Once a motor's coils are wound, each slot still has an open mouth, and coils of two different phases face each other inside it. One part must close the mouth and separate the coils.

The origin is the motor axis, x along the slot's centre. The mouth is 3 mm wide. Beside it lie two insulating lips whose upper faces rise from (39.7, ±1.5) to (40.5, ±4). The gap between the coils is 3 mm wide and ends at the lined slot floor, at x = 56.9. Slot and lining together are 122 mm long; the steel core is the middle 110 mm. The rotor's surface is at 37.4 mm radius and turns at 3,000 rpm.

The part is pushed in from one end and then bedded in resin. Winding temperature is about 100 °C, on a 600 V link. Twelve go in each motor: 60,000 a year.

Closing a mouth and parting two coils calls for a T section, the same from end to end. I extrude it in PPSU and cut it to 122 mm, so it covers the lining's full length and keeps 6 mm of surface path past the core at each end.

The head is 8 mm wide and 0.8 mm thick. Its underside slopes with the lips, so it rests flat on both of them and cannot fall through the 3 mm mouth toward the rotor.

The web is 1 mm thick in a 3 mm gap. That leaves 1 mm on each side for uneven windings and for resin. It reaches x = 56.7, about 0.2 mm short of the lined floor, so the wedge bears on its head and does not jam. Small radii on the free edges help it past the wire as it is pushed in.

The model, in FreeCAD:

```python
"""Slot wedge. Its head lies on the liner's lips and shuts the slot; its web stands between the two phases."""

import FreeCAD as App
import Part
from FreeCAD import Vector
from math import cos, radians, sin, tan

STACK_L = 110
TEETH, TOOTH_W, SLOT_MOUTH = 12, 10.5, 3
TIP_TOP = 39.2
FLANK_START = 40.5
SLOT_FLOOR = 55.5
LINER_T = 0.5
CUFF = 6  # liners and wedges pass each end of the stack by this: the creepage path from winding to core
LINER_L = STACK_L + 2 * CUFF
WEDGE_T, WEDGE_W, WEDGE_WEB = 0.8, 8, 1


def turned(point, angle):
    c, s = cos(radians(angle)), sin(radians(angle))
    return point[0] * c - point[1] * s, point[0] * s + point[1] * c


def outline(points):
    """A closed outline; a third number rounds that corner."""
    corners = [Vector(p[0], p[1], 0) for p in points]
    arcs, starts, ends = [], [], []
    for i, (p, corner) in enumerate(zip(points, corners)):
        start = end = corner
        if len(p) > 2:
            radius = p[2]
            back = (corners[i - 1] - corner).normalize()
            ahead = (corners[(i + 1) % len(corners)] - corner).normalize()
            inward = (back + ahead).normalize()
            half = back.getAngle(ahead) / 2
            start = corner + back * (radius / tan(half))
            end = corner + ahead * (radius / tan(half))
            middle = corner + inward * (radius / sin(half) - radius)
            arcs.append(Part.Arc(start, middle, end).toShape())
        else:
            arcs.append(None)
        starts.append(start)
        ends.append(end)
    edges = []
    for i, arc in enumerate(arcs):
        if arc:
            edges.append(arc)
        edges.append(Part.LineSegment(ends[i], starts[(i + 1) % len(starts)]).toShape())
    return Part.Face(Part.Wire(edges))


HALF_SLOT = 180 / TEETH


def slot_side():
    """One side of a slot that lies along +x: mouth, tip, flank and floor."""
    return [
        (TIP_TOP, -SLOT_MOUTH / 2),
        turned((FLANK_START, TOOTH_W / 2), -HALF_SLOT),
        turned((SLOT_FLOOR, TOOTH_W / 2), -HALF_SLOT),
        (SLOT_FLOOR / cos(radians(HALF_SLOT)), 0),
    ]


tip, flank, _, apex = (Vector(x, y, 0) for x, y in slot_side())
along = (flank - tip).normalize()
lip = tip + Vector(-along.y, along.x, 0) * LINER_T


def on_lip(y):
    return lip.x + (y + lip.y) * along.x / -along.y


edge, mouth, web = WEDGE_W / 2, SLOT_MOUTH / 2, WEDGE_WEB / 2
side = [
    (on_lip(mouth), mouth),
    (on_lip(edge), edge),
    (on_lip(edge) + WEDGE_T, edge, 0.3),
    (on_lip(mouth) + WEDGE_T, mouth),
    (on_lip(mouth) + WEDGE_T, web, 0.5),
    (apex.x - 1.5 * LINER_T, web, 0.3),
]
wedge = outline([*side, *[(x, -y, *r) for x, y, *r in reversed(side)]]).extrude(Vector(0, 0, LINER_L))

result = wedge
Part.show(result)
```
